This pin is the pivot between a robot's forearm and its wrist housing. It stays fixed in the housing while the forearm's nose rocks on it.

Depths are from the housing's outer face, where the pin goes in:
- 0 to 39 mm: near wall, bore 55 mm, which must hold the pin tight
- 64 to 72 mm: lip seal for a 55 mm shaft
- 74.8 to 135.2 mm: two tapered bearings of 45 mm bore with a spacer between them. Their inner rings must slide on, then be clamped end to end
- 135.2 to 175.1 mm: a sleeve, 45 mm inside and 55 mm outside, which sits in the far wall from 151 mm on. An M12 screw through its end draws it in

The wrist's tilting moment reaches about 3 kN m in an emergency stop. Greased inside, hosed outside. Yearly need: 800.

A stepped pin does the clamping by itself. The 55 mm part runs from the near wall to a shoulder at 74.8 mm. The far screw pulls the sleeve, both inner rings and their spacer against that shoulder. A head 68 mm across and 4 mm thick stops the pin on the housing.

The pin is turned from 42CrMo4 and its seats are ground. The large one is 0.035 mm over size and is pressed into the near wall; it also gives the seal its running surface. The small one is 0.02 mm under 45, so the rings slide on without force through the rollers.

The walls' middles are 144 mm apart and answer 3 kN m with 21 kN each. At the first bearing, 68 mm from the middle of the near wall, that bends the 45 mm section to about 160 MPa, well within this steel.

The inner corner at the shoulder has a radius of 1 mm, which the inner ring's own 1.5 mm corner clears. A wheel can't grind that corner sharp, and a bent pin would crack there first. The shoulder is 55 mm from the middle of the near wall, so the 45 mm section bends to 130 MPa there. Round the radius this peaks at about 2.6 times as much, 340 MPa, which the steel also bears.

The pin ends 2 mm short of the far face, so the screw always clamps the sleeve. Its M12 thread is 28 mm deep.

The model, in CadQuery:

```python
"""Wrist pin."""

import cadquery as cq

LEAD_IN = 0.8
CLAMPED_FIT = 0.02  # g6: the inner rings slide on, with anti-fretting paste, and the far screw clamps them
PIN_FIT = 0.035
SHOULDER_R = 1  # ground with the 45 mm seat; the inner ring's own corner is 1.5

FORK_BEARING_BORE = 45
FORK_BEARING_WIDTH = 26
ROD_FLOOR = -15.1
CLEVIS_HALF = 55
CLEVIS_BORE = 55
NOSE_SEAT = 4.2
NOSE_CONE = NOSE_SEAT + FORK_BEARING_WIDTH
HORN_OUT = 105
WRIST_FAR = -NOSE_CONE - CLEVIS_HALF - ROD_FLOOR

# Pin of a fork: it fills the near ear up to the bearing, and runs on into the sleeve; z = 0 under its head.
head_r, head_z = 68 / 2, -4
ear_r = (CLEVIS_BORE + PIN_FIT) / 2
seat_r = (FORK_BEARING_BORE - CLAMPED_FIT) / 2
shoulder = HORN_OUT - NOSE_CONE  # the inner corner that the first ring is clamped against
length = HORN_OUT - WRIST_FAR - 2

# M12 thread in the far end
thread_d, thread_pitch, thread_depth = 12, 1.75, 28
core = round(thread_d - thread_pitch, 1) / 2
deep = thread_depth + 2 * thread_pitch  # how deep the drill's full diameter goes

pin = (
    cq.Workplane("XZ")
    .moveTo(0, head_z)
    .lineTo(head_r - LEAD_IN, head_z)
    .lineTo(head_r, head_z + LEAD_IN)
    .lineTo(head_r, -LEAD_IN)
    .lineTo(head_r - LEAD_IN, 0)
    .lineTo(ear_r, 0)
    .lineTo(ear_r, shoulder - LEAD_IN)
    .lineTo(ear_r - LEAD_IN, shoulder)
    .lineTo(seat_r + SHOULDER_R, shoulder)
    .tangentArcPoint((seat_r, shoulder + SHOULDER_R), relative=False)
    .lineTo(seat_r, length - LEAD_IN)
    .lineTo(seat_r - LEAD_IN, length)
    .lineTo(0, length)
    .close()
    .revolve(360, (0, 0), (0, 1))
)

thread = (
    cq.Workplane("XZ", origin=(0, 0, length))
    .polyline([
        (0, -deep - 0.6 * core),
        (core, -deep),
        (core, -thread_depth),
        (thread_d / 2, -thread_depth),
        (thread_d / 2, 0),
        (0, 0),
    ])
    .close()
    .revolve(360, (0, 0), (0, 1))
)

result = pin.cut(thread)
```
